Design the crank that steers both wheels of one axle on a small robot. It sits on a 12 mm vertical motor shaft that comes from above, swings 47 degrees each way and passes on 8 N m, 12 at peak, in both directions. Two links, each 9.8 mm thick and 16 wide, lie on its upper face and turn on 8 mm shoulder screws with 11 mm of M6 thread; their axes are 26 mm from the shaft's and 30 degrees either side of the middle line. The shelf that carries the motor is 23 mm above the face the links lie on. The shaft has a 4 mm cross hole 12 mm above that same face. There are two axles, so we need 200 a year, and the crank works inside a closed, dry tub.

At peak the cross pin loads each side of the hub with 12 / 0.016 = 750 N, and the direction reverses with every turn of the wheels. On the hub's 4 mm wall that is 750 / (4 x 4) = 47 MPa of bearing pressure. The shoulder screws also work in their threads, with 12 / 0.026 = 460 N or more when one link takes it all. I therefore use C45 steel, milled and blackened.

The plate is a rounded triangle with 10.5 mm of metal round each axis. It is 11 mm thick, so the M6 threads are used over their whole length.

The hub is 20 mm across and rises 18 mm, 5 short of the shelf. It holds the cross hole at 12 mm, with 4 mm of metal above the pin. A link's rounded end stops 18 mm from the shaft's axis, 8 clear of the hub, and the two screws stand 26 mm apart, so both links can lie in one plane.

A pin through hub and shaft drives without play, which a set screw on a reversing load would not promise.

The part in FreeCAD (millimetres):

```python
"""Steering crank. The links lie on z = 0."""

import math
import FreeCAD as App
import Part
from FreeCAD import Vector

CROSS_PIN = 4
CRANK_R = 26
CRANK_V = 30
CRANK_T = 11
Y, Z = Vector(0, 1, 0), Vector(0, 0, 1)


def polar(r, degrees):
    return r * math.cos(math.radians(degrees)), r * math.sin(math.radians(degrees))


CRANK_PINS = [polar(CRANK_R, s * CRANK_V - 90) for s in (1, -1)]
CRANK_HUB_D, CRANK_HUB_L, CRANK_EDGE, STEER_SHAFT, CRANK_PIN_Z = 20, 18, 10.5, 12, 12

corners = [Vector(x, y, 0) for x, y in [(0, 0), *CRANK_PINS[::-1]]]
profile = Part.Face(Part.makePolygon(corners + corners[:1])).makeOffset2D(CRANK_EDGE)
plate = profile.extrude(Z * -CRANK_T)
hub = Part.makeCylinder(CRANK_HUB_D / 2, CRANK_HUB_L)
crank = plate.fuse(hub).removeSplitter()

holes = [Part.makeCylinder(STEER_SHAFT / 2, CRANK_T + CRANK_HUB_L + 2, Vector(0, 0, -CRANK_T - 1))]
holes += [Part.makeCylinder(6 / 2, CRANK_T + 2, Vector(x, y, -CRANK_T - 1)) for x, y in CRANK_PINS]
holes.append(Part.makeCylinder(CROSS_PIN / 2, CRANK_HUB_D + 2, Vector(0, CRANK_HUB_D / 2 + 1, CRANK_PIN_Z), -Y))
for hole in holes:
    crank = crank.cut(hole)

result = crank
Part.show(result)
```
